Upright, our truck's tiller must point straight ahead, or its grips hit the tower. Tilted 18° or more toward the driver, it must swivel a full 45° each way. A part fixed on the tiller's arm and sliding on a fixed pad should enforce this, and bring the arm back to the middle when it's raised in a turn.

The swivel axis is upright through the origin, and the tilt axis crosses it there. The arm is a 40 mm square tube centred on the swivel axis when upright. The plastic pad's face is at x -45, y ±52, from z 80 to 124; the driver stands at +x. Leave 1 mm between part and pad when upright. A gas spring raises the arm. Someone forcing it up in a turn can load one corner with 1.5 kN. Indoors, dry. One per truck, 300 a year.

A wide, flat front does the blocking. Upright, the shoe spans y ±56 with its face at x -44. Turn the arm by little more than 1° and one corner meets the pad.

Tilting draws the shoe away. At z 100 and 18° it moves about 31 mm toward the driver. At 45° of swivel its corner then reaches about x -43, just clear of the pad. A lower position would free the arm later.

The corners are rounded to R10. When the arm is raised in a turn, the round corner slides along the pad and turns the arm straight. But the arm is still tilted then, by up to 18°, so the plate bears on its lower edge. Left sharp, that edge would scrape the plastic, so it's rounded to R3 along the front, round both corners and on to the tapers. Forced hard, it may still mark the pad.

I laser cut it from 10 mm S355, mill the R3 edge and weld it on. A notch 40.4 mm wide slips over the tube and locates it on three sides. It would fit upside down too, so the welder must keep the R3 edge down. Forced with 1.5 kN at 26 mm from the notch, the 44 × 10 mm root sees 12 MPa in the plate's own plane. With the arm tilted 18°, up to 0.46 kN of that push also bends the plate flatwise, which adds 16 MPa. The R3 edge raises both by under 2%. S355 yields at 355 MPa. Behind the corners the sides taper in to the tube.

CAD program (FreeCAD, mm):

```python
"""Gate shoe. Its underside is at z = 0 here, and stands 100 mm above the tilt axis; x and y run from the swivel axis."""

import FreeCAD as App
import Part
from FreeCAD import Vector

PLATE = 10
WALL = 6
TILLER_X = 458
TILLER_BAR = 40
GATE_X = 399
GATE_T = 8
SHOE_HALF = 56
SHOE_R = 10
SHOE_EDGE = 3  # round on the lower edge
SHOE_REACH = TILLER_X - GATE_X - GATE_T - WALL - 1


def both(half):
    """Points on the left side, then their mirror images in reverse."""
    return [*half, *[(x, -y) for x, y in half[::-1]]]


corner, tube = (-SHOE_REACH, SHOE_HALF), TILLER_BAR / 2
points = both([corner, (2 * SHOE_R - SHOE_REACH, SHOE_HALF), (0, tube + WALL)])
outline = Part.makePolygon([Vector(x, y, 0) for x, y in points + points[:1]])
shoe = Part.Face(outline).extrude(Vector(0, 0, PLATE))

uprights = [
    e for e in shoe.Edges
    if abs(e.CenterOfMass.z - PLATE / 2) < 0.01 and abs(e.CenterOfMass.x + SHOE_REACH) < 0.01
]
shoe = shoe.makeFillet(SHOE_R, uprights)
shoe = shoe.cut(Part.makeBox(tube, 2 * (tube + 0.2), PLATE, Vector(-tube, -tube - 0.2, 0)))

# front, corners and short sides: tilted, the arm bears here
lower = [
    e for e in shoe.Edges
    if abs(e.CenterOfMass.z) < 0.01 and e.CenterOfMass.x < 2 * SHOE_R - SHOE_REACH
]
shoe = shoe.makeFillet(SHOE_EDGE, lower)

result = shoe
Part.show(result)
```
